- Keeps live bolt ends from touching the aluminium floor of a drone's power bay if something shifts or drops. The bus is at up to 76 V.
- Datum: axis of a 12 mm upright post in the middle of the floor.
- Four round insulators, 18 diameter, stand on the bare floor at x ±26, y ±26. They are fitted after this part.
- Live bolts and nuts hang above the floor: eight at a radius of 55, with nuts 15 across corners, and one screw with an 8.5 head at a radius of 64. The lowest tip is 6.8 above the floor. Further out, at x 140, y -18 and at x -140, y 18, hang two more live screws, with 14 heads that end 13.6 above the floor.
- Nothing else stands on the floor within a radius of 90.
- Vibration, some damp; no load.
- 100 a year.

There is no load, so this is a sheet that must insulate, resist fire and stay put. Polycarbonate of V0 grade, 0.5 mm thick, does that and leaves 6.3 mm of air under the lowest bolt.

The outermost of the nine round the post is the single screw, whose head ends at a radius of 64 + 4.25 = 68.3 mm. A disc of 75 mm radius covers it with nearly 7 mm to spare, and the ring of nuts with 12.

The disc alone doesn't reach the two screws further out. They lie at a radius of 141 mm, 66 beyond its edge, and their live heads would hang over bare metal. So two tongues, 40 mm wide, run out from the disc and end round under these screws, with 13 mm to spare about each head. The nearest things on the floor out there, a cable hole and the wall's gasket, are some 7 mm from them. In one piece with the disc, the tongues can't be left out as loose patches could. But turned over, the guard still fits the post and the insulators, and its tongues then miss both heads by nearly 9 mm. So it is bonded down with the end of one tongue right beside the cable hole; the wrong way up, that end lies some 41 mm from it.

The post passes a 13 mm hole. The insulators pass 19 mm holes, so they stand on the metal floor and not on plastic that could creep under their screws. Half a millimetre all round lets them drop in after the guard is bonded down.

The outline is flat and is cut from sheet on a knife plotter, so it needs no tool of its own. A laser would char the polycarbonate's edges.

CAD program (CadQuery, mm):

```python
"""Bus guard. Insulates the floor under the fuses' bolts and, with two tongues, under the pack sockets' screws"""

import math

import cadquery as cq

BUS_GUARD_R = 75
POST_D = 12
CELL_GUARD_T = 0.5
BUS_POST = 26
PLUG_X = 140
PLUG_POLE = 18
GUARD_TONGUE_W = 40
BOTH = (1, -1)
BUS_POSTS = [(a * BUS_POST, b * BUS_POST) for a in BOTH for b in BOTH]

# both tongues: it reaches as far the other way
tongues = (
    cq.Workplane("XY")
    .slot2D(
        2 * math.hypot(PLUG_X, PLUG_POLE) + GUARD_TONGUE_W,
        GUARD_TONGUE_W,
        math.degrees(math.atan2(-PLUG_POLE, PLUG_X)),
    )
    .extrude(CELL_GUARD_T)
)

result = (
    cq.Workplane("XY")
    .circle(BUS_GUARD_R)
    .extrude(CELL_GUARD_T)
    .union(tongues)
    .pushPoints([(0, 0)])
    .circle(POST_D / 2 + 0.5)
    .cutBlind(CELL_GUARD_T)
    .pushPoints(BUS_POSTS)
    .circle(9.5)
    .cutBlind(CELL_GUARD_T)
)
```
